Each of the two antennas in a ground radar needs a conducting screen over it, open downwards, that also carries electronics. From the antenna's centre on the tub's plastic floor, the antenna reaches ±108 mm in x and ±65 mm in y. Its four resistors must be soldered to the screen about 16 mm beyond its ends, at y = ±58. Absorber foam, 206 x 176 mm and 50 mm thick, lies on the 0.3 mm antenna. A pulse unit, or in the other screen a sampler of the same size, hangs inside from M3 screws at (±12, 0), and its 3 mm lead leaves upwards. On one of the two, a 190 g processor stands on top, with M3 threads at (50, -17) and (-50, -77). There is room for 290 x 182 mm. Flight loads reach 3 g, and 120 are needed a year.

A folded box of thin sheet screens, grounds and carries at once. The load is only about 0.3 kg at 3 g, or 9 N, so 0.6 mm aluminium is enough. I take 5052-H32, because it folds to a 1 mm radius without cracking, and have it tinned, since bare aluminium won't take the resistors' solder.

The box is 250 x 180 mm, which puts its end walls where the resistors' leads arrive. Its height of 50.9 mm is antenna, foam and sheet added up, so the roof rests on the foam.

The end walls turn out into feet 12 mm wide, which are bonded to the floor; the side walls have none, since there is no room for them. Corner reliefs of 2.1 mm keep the bends apart. The roof has the screw holes for pulse unit and processor, and a 6 mm hole for the lead's grommet. Both screens get all the holes, so there is one flat pattern.

CAD program (build123d, mm):

```python
"""Radar shield. A box of thin sheet, open below, over one antenna: it screens it from the other, grounds its resistors and carries the electronics."""

import math
from collections import namedtuple
from build123d import *

CLEAR = {2: 2.4, 2.5: 2.9, 3: 3.4, 4: 4.5, 5: 5.5}  # clearance holes
PITCH = {2: 0.4, 2.5: 0.45, 3: 0.5, 4: 0.7, 5: 0.8}
SHIELD, SHIELD_T, SHIELD_FOOT, SHIELD_R, SHIELD_LEAD, SHIELD_LEAD_D = (250, 180), 0.6, 12, 1, 30, 6  # one box over each antenna
WING_T = 0.3
WING_Y = 93
ABSORBER = (206, 176, 50)
HEAD_SCREW = 12
RADAR_UNIT_Y = 46
RADAR_SCREW = (50, 30)
DOWN = (0, 0, -1)
SIDES = (1, -1)
CORNERS = [(1, 1), (-1, 1), (-1, -1), (1, -1)]
Drilled = namedtuple("Drilled", "at along d depth tap sink ream", defaults=(0, 0, False))


def aim(at, way):
    """A place whose z axis points along way."""
    return Plane(at, z_dir=way).location


def outline(points, plane=Plane.XY):
    face = Face(Wire.make_polygon(points))
    return plane * (face if face.normal_at().Z > 0 else -face)


def about_z(*points):
    """Half a section, (radius, z), to revolve about Z."""
    return outline(points, Plane.XZ)


def drill(holes):
    """Takes the holes out of the part that is being built; a tapped hole's core runs on to its depth, and ends in the drill's point."""
    for h in holes:
        core = (h.d - PITCH[h.d] if h.tap else h.d) / 2
        points = [(0, 0), (h.sink / 2, 0), (h.d / 2, (h.sink - h.d) / 2)] if h.sink else [(0, 0), (h.d / 2, 0)]
        points += [(h.d / 2, h.tap), (core, h.tap)] if 0 < h.tap < h.depth else []
        points += [(h.d / 2 if h.tap >= h.depth else core, h.depth), (0, h.depth + 0.6 * core)]
        add(aim(h.at, h.along) * Solid.revolve(about_z(*points), 360, Axis.Z), mode=Mode.SUBTRACT)


def mirrored_xy(x, y):
    return [(i * x, j * y) for i, j in CORNERS]


SHIELD_H, SHIELD_RELIEF = WING_T + ABSORBER[2] + SHIELD_T, SHIELD_R + SHIELD_T + 0.5
PROCESSOR_SCREWS = [(x, RADAR_UNIT_Y - WING_Y + y) for x, y in mirrored_xy(*RADAR_SCREW)[::2]]
HEAD_TAPS = [(i * HEAD_SCREW, 0) for i in SIDES]
SHIELD_HOLES = [(x, y, CLEAR[3]) for x, y in PROCESSOR_SCREWS + HEAD_TAPS] + [(0, SHIELD_LEAD, SHIELD_LEAD_D)]


def folded_section(half, inner, outer):
    """A strip of the shield's sheet from half of its corners; inner and outer number those that are bent."""
    with BuildSketch(mode=Mode.PRIVATE) as section:
        Polygon(*half, *[(-x, z) for x, z in reversed(half)], align=None)
        for corners, r in ((inner, SHIELD_R), (outer, SHIELD_R + SHIELD_T)):
            fillet([v for v in section.vertices() if any(math.dist((abs(v.X), v.Y), half[k]) < 0.01 for k in corners)], r)
    return section.sketch.face()


x, y, h, t, foot = SHIELD[0] / 2, SHIELD[1] / 2, SHIELD_H, SHIELD_T, SHIELD[0] / 2 + SHIELD_FOOT
with BuildPart() as part:
    extrude(Plane.XZ * folded_section([(x, h), (x, t), (foot, t), (foot, 0), (x - t, 0), (x - t, h - t)], (1, 5), (0, 4)), y - SHIELD_RELIEF, both=True)
    extrude(Plane.YZ * folded_section([(y, h), (y, t), (y - t, t), (y - t, h - t)], (3,), (0,)), x - SHIELD_RELIEF, both=True)
    drill([Drilled((x, y, h), DOWN, d, 2) for x, y, d in SHIELD_HOLES])

result = part.part
```
